When the thumb presses a pipette's ejector, this rod carries the push down through the handle to an arm that strips the tip. From the rod's lower end at rest, it runs through 2.3 mm holes in two fixed plates, at 25.4 to 27.4 and 54.2 to 56.2 mm, and through a third above a fixed face at 84.2 mm, where its upward travel must end. It moves 5.5 mm.

A return spring, 3.4 mm outside and 2.6 mm inside, stands on the plate at 56.2 mm and needs a seat at 83.2 mm. A plastic button with a 1.92 mm hole covers the top from 91.4 to 99.8 mm. The arm takes the push on the rod's end, and two sprung prongs with ridges 1.4 mm apart must catch the rod about 9.2 mm up and let go at a firm pull. The worst push is 30 N, with steam between uses; 20,000 a year.

Three guides and little room suit a thin stainless rod: 304 wire, 2 mm across and 99.8 mm long, with 0.15 mm a side in its holes.

One upset collar does two jobs. Its upper face at 84.2 mm ends the return stroke, and its lower face, 1 mm down, seats the spring. At 4.5 mm across it covers the 3.4 mm spring. It takes up 4.9 mm of wire, or 2.4 diameters, which can be headed in two blows; as it stands 15.6 mm below the top, the punch must be bored to take that end.

The groove for the prongs starts 9 mm up, is 1.3 mm wide and goes down to 1.3 mm diameter, so ridges 1.4 mm apart close without pinching. That is too deep to roll, so it is turned after heading. It is also the weakest section: 30 N on 1.33 mm² is 23 MPa, which is little for this steel.

The top end is knurled and pressed into the button, and both ends are chamfered to lead in.

The model, in CadQuery:

```python
"""Ejector rod."""

import cadquery as cq

STOP_T = 1  # thickness of the collar
EJECTOR_STOP_Z = 87.8  # the fixed face that stops the collar, above the handle's foot
EJECTOR_Z = 3.6  # the rod's lower end at rest, above the handle's foot
EJECTOR_D = 2
EJECTOR_L = 99.8
EJECTOR_ROD = (EJECTOR_D, EJECTOR_L, 4.5, EJECTOR_STOP_Z - EJECTOR_Z)
SNAP_AT, SNAP_W, SNAP_D = 9, 1.3, 1.3  # the rod's groove: above its foot, wide and across


def rod_profile(d, length, collar, stop):
    r, point = d / 2, 0.25
    return [(0, 0), (r - point, 0), (r, point), (r, stop - STOP_T), (collar / 2 - 0.2, stop - STOP_T), (collar / 2, stop - STOP_T + 0.2), (collar / 2, stop - 0.2), (collar / 2 - 0.2, stop),
            (r, stop), (r, length - point), (r - point, length), (0, length)]


def make_rod(sizes):  # the knurl that is rolled on its top end is drawn plain
    return cq.Workplane("XZ").polyline(rod_profile(*sizes)).close().revolve(360, (0, 0), (0, 1))


def make_ring(outside, hole, height):
    return cq.Workplane("XY").circle(outside / 2).circle(hole / 2).extrude(height)


rod = make_rod(EJECTOR_ROD)
rod = rod.cut(make_ring(2 * EJECTOR_D, SNAP_D, SNAP_W).translate((0, 0, SNAP_AT)))  # groove for the arm's prongs

result = rod
```
